Four wrist cables, in a 16 mm braid, pass through the middle of a robot's hollow reducer. Its input shaft spins round them at up to 3,750 rpm. Keep the two apart.

Datum: the front face of the reducer's output, which turns slowly with the forearm, ±170°. It has a Ø40 hole and three M3 threads on Ø52, the first at 90°. The fast shaft begins 5 mm behind this face and ends 78 mm behind it, with a Ø29 bore all the way. In front, the forearm leaves a space of Ø74.

The braid twists as the forearm turns, and sags as it enters and leaves. There is no load beyond the cables' rubbing, but a worn sheath would stop the robot. One in each robot, 300 a year.

The guard is a tube that turns with the slow output and lines the fast shaft without touching it. It is 26 mm outside, which leaves 1.5 mm to the shaft all round. Its 22 mm bore leaves the braid 3 mm all round, so it can twist.

It reaches 84 mm back, 6 mm past the end of the shaft, so the cables can't sag against the spinning edge. Both mouths widen by 3 mm in diameter over their last 6 mm, to ease the moving braid round the corner. A plain cone would still end in a sharp edge of 104°, and a braid that sags more steeply than the cone's 14° would rub on it. So both edges are rounded to 0.5 mm before the guard is anodised; that takes 0.4 mm of the rear wall, which is 0.5 mm thick there.

At the front, a flange of 62 × 3 mm is held by three M3, and a short spigot in the 40 mm hole centres the tube. That centring protects the small gap.

Everything is round, so it is turned from 6061-T6 bar. Anodising gives the cables a hard, smooth surface to rub on.

CAD program (build123d, mm):

```python
"""Cable guard. Keeps the wrist's cables off the fast hollow shaft of reducer 4."""

import math
from typing import NamedTuple
from build123d import *

PITCH = {3: 0.5, 4: 0.7, 5: 0.8, 6: 1, 8: 1.25, 10: 1.5, 12: 1.75, 16: 2}
CLEARANCE = {3: 3.4, 4: 4.5, 5: 5.5, 6: 6.6, 8: 9, 16: 18}
COUNTERBORE = {3: 6, 4: 8, 8: 16}
PILOT_PLAY = 0.04


def polar(radius, angle):
    return radius * math.cos(math.radians(angle)), radius * math.sin(math.radians(angle))


def ring(count, circle, start=0):
    """Evenly spaced places on a pitch circle."""
    return tuple(polar(circle / 2, start + 360 * k / count) for k in range(count))


class Bolts(NamedTuple):
    """A set of screws: thread, length, the thickness under their heads, and their places on the joint face."""
    d: int
    length: float
    grip: float
    spots: tuple

    @property
    def thread_depth(self):
        return round(self.length - self.grip + 2 * PITCH[self.d], 1)

    @property
    def drill_depth(self):
        return round(self.thread_depth + 2 * PITCH[self.d], 1)


ROLL_PILOT = 3
ROLL_BORE = 40
GUARD_D, GUARD_BORE, GUARD_FLANGE, GUARD_LENGTH, GUARD_MOUTH = 26, 22, (62, 3), 84, (1.5, 6)  # both its mouths are flared
GUARD_EDGE = 0.5  # rounds the end of each flare, where a sagging braid rubs
GUARD_BOLTS = Bolts(3, 8, GUARD_FLANGE[1], ring(3, 52, 90))


def on(plane, spot):
    """The plane with its origin moved to a spot on it."""
    return Plane(plane.from_local_coords(spot), x_dir=plane.x_dir, z_dir=plane.z_dir)


def turned(points, plane=Plane.XY):
    """A solid of revolution about the plane's normal, from (radius, height) corners; a third number rounds that corner."""
    with BuildPart() as solid:
        revolve(outline(points, Plane.XZ), Axis.Z)
    return plane.location * solid.part


def outline(points, plane=Plane.XY):
    """A polygon; a third number at a corner is its radius."""
    with BuildSketch() as sketch:
        Polygon(*(point[:2] for point in points), align=None)
        for x, y, radius in (point for point in points if len(point) > 2 and point[2]):
            fillet(sketch.vertices().sort_by_distance((x, y, 0))[0], radius)
    face = sketch.face()
    return plane.location * (face if face.normal_at().Z > 0 else -face)


def rod(d, start, end, plane=Plane.XY):
    return Solid.make_cylinder(d / 2, abs(end - start), plane.offset(min(start, end)))


def each(solid, plane, spots):
    return [on(plane, spot).location * solid for spot in spots]


def cleared(bolts, plane, sunk=0):
    """Clearance holes above a joint face, with counterbores of that depth."""
    holes = each(rod(CLEARANCE[bolts.d], 0, bolts.grip), plane, bolts.spots)
    return holes + (each(rod(COUNTERBORE[bolts.d], bolts.grip, bolts.grip + sunk), plane, bolts.spots) if sunk else [])


rim, thick, spigot = GUARD_FLANGE[0] / 2, GUARD_FLANGE[1], (ROLL_BORE - PILOT_PLAY) / 2
inner, (flare, run) = GUARD_BORE / 2, GUARD_MOUTH
with BuildPart() as guard:
    add(turned(((inner + flare, -GUARD_LENGTH, GUARD_EDGE), (GUARD_D / 2, -GUARD_LENGTH), (GUARD_D / 2, -ROLL_PILOT), (spigot - 0.5, -ROLL_PILOT),
                (spigot, 0.5 - ROLL_PILOT), (spigot, 0), (rim, 0), (rim, thick), (inner + flare, thick, GUARD_EDGE), (inner, thick - run),
                (inner, run - GUARD_LENGTH))))
    add(cleared(GUARD_BOLTS, Plane.XY), mode=Mode.SUBTRACT)

result = guard.part
```
